The rear arm of a delivery drone carries a pod with two rotors at one end and is clamped to the hub at the other. All distances are from the rotor axis. Two pod clamps, 12 mm long, sit at 43 and 58 mm, and two hub clamps, 14 mm long, at 593 and 619 mm; all have a 40 mm bore. A 4 mm pin enters from below at 43 and at 619 mm. A landing leg's collar grips the arm at 493 mm, with an M4 bolt straight through it, level and across the arm. Four leads of 3.6 mm and two of 3 mm run inside from hub to pod. The rotors lift 132 N at most. Nothing may reach closer than 30 mm to the rotor axis or past 640 mm. It is out in all weathers, and 120 are needed a year.

Clamps with a 40 mm bore and leads inside call for a round tube. I take 6061-T6 with a 1.2 mm wall, saw it to 597 mm and drill it in a jig. It weighs about 236 g.

The worst bending is at the outer face of the hub clamps, 586 mm from the rotors: 132 N x 0.586 m = 77 N m. With a section modulus of 1,378 mm³ that is 56 MPa, far below yield, and the tip rises about 5 mm.

The tube runs from 33 to 630 mm, so it stands 4 mm out of the last clamp at each end. The holes are 4.1 mm, close on the pins and the bolt, because they set the angles of pod, leg and hub to each other. The leg's bolt holes lie at the sides, where lift causes almost no bending stress. The tube is painted against the weather, with the clamp seats masked so that they grip bare metal.

The part in build123d (millimetres):

```python
"""Rear arm."""

import math
from build123d import *

SIDES = (1, -1)
THIN = 2
BAY_SLOPE = 33
FRONT_REACH = 730
FRONT_LEG = 243
REAR_REACH = 716
REAR_ROOT = 86
REAR_CLAMP = 110
REAR_LEG = 223
ARM_D = 40
ARM_WALL = 1.2
ARM_TIP, POD_CLAMPS, ROOT_CLAMPS = 33, (43, 58), 26  # from the rotor axis; apart at the root
DOWEL = 4
ROOT_L = 14
FRAME_Y = 153
FRAME_OUT = FRAME_Y + THIN
FRONT_CLAMP = FRAME_OUT + (ROOT_L + ROOT_CLAMPS) / 2  # of the front arm; the rear one doesn't use it
DOWN = (0, 0, -1)
CUT = Mode.SUBTRACT


def sin(degrees):
    return math.sin(math.radians(degrees))


def cos(degrees):
    return math.cos(math.radians(degrees))


def rod(d, start, way, length):
    return Solid.make_cylinder(d / 2, length, Plane(start, z_dir=way))


def leg_station(end):
    return REAR_REACH - REAR_LEG if end == "rear" else FRONT_REACH - FRONT_LEG


def arm_holes(end):
    """As (distance from the rotor axis, direction); they clock the pod, the leg and the root."""
    outer = [(POD_CLAMPS[0], DOWN), *((leg_station(end), (0, s, 0)) for s in SIDES)]
    if end == "rear":
        return [*outer, (REAR_REACH - REAR_CLAMP + ROOT_CLAMPS / 2, DOWN)]
    return [*outer, *((FRONT_REACH - FRONT_CLAMP + ROOT_CLAMPS / 2, (0, s * cos(BAY_SLOPE), -sin(BAY_SLOPE))) for s in SIDES)]


end = "rear"
length = REAR_REACH - REAR_ROOT

with BuildPart() as part:
    with BuildSketch(Plane.YZ.offset(ARM_TIP)):
        Circle(ARM_D / 2)
        Circle(ARM_D / 2 - ARM_WALL, mode=CUT)
    extrude(amount=length - ARM_TIP)
    add([rod(DOWEL + 0.1, (x, 0, 0), way, ARM_D) for x, way in arm_holes(end)], mode=CUT)

result = part.part
```
